Steel ropes in sheaths drive a robot finger, and each loop of rope changes length a little as its sheaths bend. This part holds the end of one sheath and, pushed by a spring, keeps the loop taut. The machine has three, and one machine is built.

What it meets:
- An aluminium bulkhead 4 mm thick with a reamed 4.00 mm hole, in which it slides. It moves 3.5 mm between two firm stops and cannot fall out.
- A coil spring round it, 5.4 mm inside and 6.8 outside, which pushes it away from the bulkhead with 4 to 10 N and must not be squeezed below 7 mm.
- A sheath of 1.6 mm, which enters from the spring's far end.
- The 0.6 mm rope, which runs straight through.

At stall the sheath thrusts it against the bulkhead with 120 N. The machine's floor lies 5 mm below its axis.

A stepped round part with a hole through it is lathe work, and brass slides well in an aluminium bulkhead without oil.

The stem is 3.95 mm in the 4.00 hole. Behind it a 5 mm barrel carries the spring, and its shoulder is the stop for the 120 N: the ring from 4 to 5 mm is 7 mm², so the bulkhead sees 17 MPa. The barrel is 7.5 mm long, which also keeps the spring from being squeezed further than that. An 8 mm head takes the spring's push and stays 1 mm clear of the floor.

On the other side a clip in a 3.2 mm groove keeps it captive. Groove and shoulder are 7.5 mm apart; less the 4 mm bulkhead, that leaves the 3.5 mm of travel. The clip only ever holds the spring's force.

The sheath sits 4 mm deep in a 1.7 mm seat. A 1 mm neck supports its end, and beyond it the bore opens to 1.6 mm, so the rope touches nothing.

CAD program (CadQuery, mm):

```python
"""Plunger."""

import cadquery as cq

LEAD_IN = 0.3
SEAT_D, SEAT_L, ROPE_HOLE_D = 1.7, 4, 1
TRAY_T = 4
NECK_L = 2
PLUNGER_STEM_D = 3.95
PLUNGER_D = 5
PLUNGER_HEAD = (8, 2)
PLUNGER_BORE = 1.6
PLUNGER_TRAVEL = (-2, 1.5)
CLIP_D = 7
CLIP_GROOVE = (3.2, 0.65)
CLIP_END = 1.2
SPRING_L = 9.5


def half_section(points):
    """The half section of a turned piece, from (radius, z) points."""
    return cq.Workplane("XZ").polyline(points).close()


PLUNGER_STEM_L, PLUNGER_BARREL_L = TRAY_T + PLUNGER_TRAVEL[1] - PLUNGER_TRAVEL[0], SPRING_L + PLUNGER_TRAVEL[0]


def sheath_seat(low, high, bore):
    """The half section of the way through the plunger: a seat at its high end, a neck, and a bore in which the rope touches nothing."""
    floor = high - SEAT_L
    return [(SEAT_D / 2, high), (SEAT_D / 2, floor), (ROPE_HOLE_D / 2, floor), (ROPE_HOLE_D / 2, floor - NECK_L), (bore / 2, floor - NECK_L), (bore / 2, low)]


def plunger_profile():
    """From the stem's end, over the shoulder that stops on the bulkhead, where Z is 0, to the head."""
    stem, barrel, head, low = PLUNGER_STEM_D / 2, PLUNGER_D / 2, PLUNGER_HEAD[0] / 2, -PLUNGER_STEM_L - CLIP_GROOVE[1] - CLIP_END
    return [(stem - LEAD_IN, low), (stem, low + LEAD_IN), (stem, 0), (barrel, 0), (barrel, PLUNGER_BARREL_L), (head, PLUNGER_BARREL_L),
            (head, PLUNGER_BARREL_L + PLUNGER_HEAD[1])]


def make_ring(outer, inner, z0, z1):
    """A plain ring about Z, cut from the stem to leave the clip's groove."""
    return cq.Workplane("XY", origin=(0, 0, z0)).circle(outer / 2).circle(inner / 2).extrude(z1 - z0)


profile, (d, wide) = plunger_profile(), CLIP_GROOVE
plunger = (
    half_section([*profile, *sheath_seat(profile[0][1], profile[-1][1], PLUNGER_BORE)])
    .revolve(360, (0, 0, 0), (0, 1, 0))
    .cut(make_ring(CLIP_D, d, -PLUNGER_STEM_L - wide, -PLUNGER_STEM_L))
)

result = plunger
```
